When a plug's handle swings 36 degrees, this lever turns from 12 degrees above the level to 24 below and has to push an interlock slide straight down by 24 to 30 mm and lift it again. It sits on a 14 mm square hub whose corners are rounded to 17.9 mm, in a space 3 mm thick between the hub's shoulder and the handle. The slide's upright web is 2.5 mm thick, centred 44 mm behind the hub's axis, with a window 16.6 mm high. The hub can bring 21 N·m; 2,000 are needed a year.

The lever's end moves on an arc while the slide moves straight, so the end is round and can roll and slide in the window. A 16 mm tongue leaves 0.6 mm of play in the 16.6 mm window.

The radius follows from the stroke: 45 mm gives 45 x (sin 12 + sin 24) = 27.7 mm. Over the swing the tongue's centre stays between 41 and 45 mm behind the hub's axis, so the web always meets it near its full width.

A flat plate is enough, laser-cut from 3 mm S355 and zinc-plated. The full torque puts about 520 N on the tongue. The arm tapers from 26 mm at the hub's axis to 10 mm at the tongue, and where it leaves the 34 mm round boss it sees about 70 MPa. The square hole is 14.2 mm, so plated parts still go together by hand.

The part in CadQuery (millimetres):

```python
"""Drive cam."""

import cadquery as cq

HEAVY = 3
PLAY = 0.2
HUB_D = 18
SQUARE = 14
CAM_R = 45
TONGUE_D = 16
CRANK_BOSS = 17


def hub_square(play):
    square = cq.Workplane("XY").rect(SQUARE + play, SQUARE + play).extrude(HEAVY)
    return square.intersect(cq.Workplane("XY").circle((HUB_D + play) / 2).extrude(HEAVY))


def tongue_lever(length, d):
    """A lever from the hub to a round tongue."""
    boss = cq.Workplane("XY").circle(CRANK_BOSS).extrude(HEAVY)
    arm = (
        cq.Workplane("XY")
        .polyline([(0, -13), (length, -5), (length, 5), (0, 13)])
        .close()
        .extrude(HEAVY)
    )
    tongue = cq.Workplane("XY").center(length, 0).circle(d / 2).extrude(HEAVY)
    return boss.union(arm).union(tongue)


cam = tongue_lever(CAM_R, TONGUE_D).cut(hub_square(PLAY))

result = cam
```
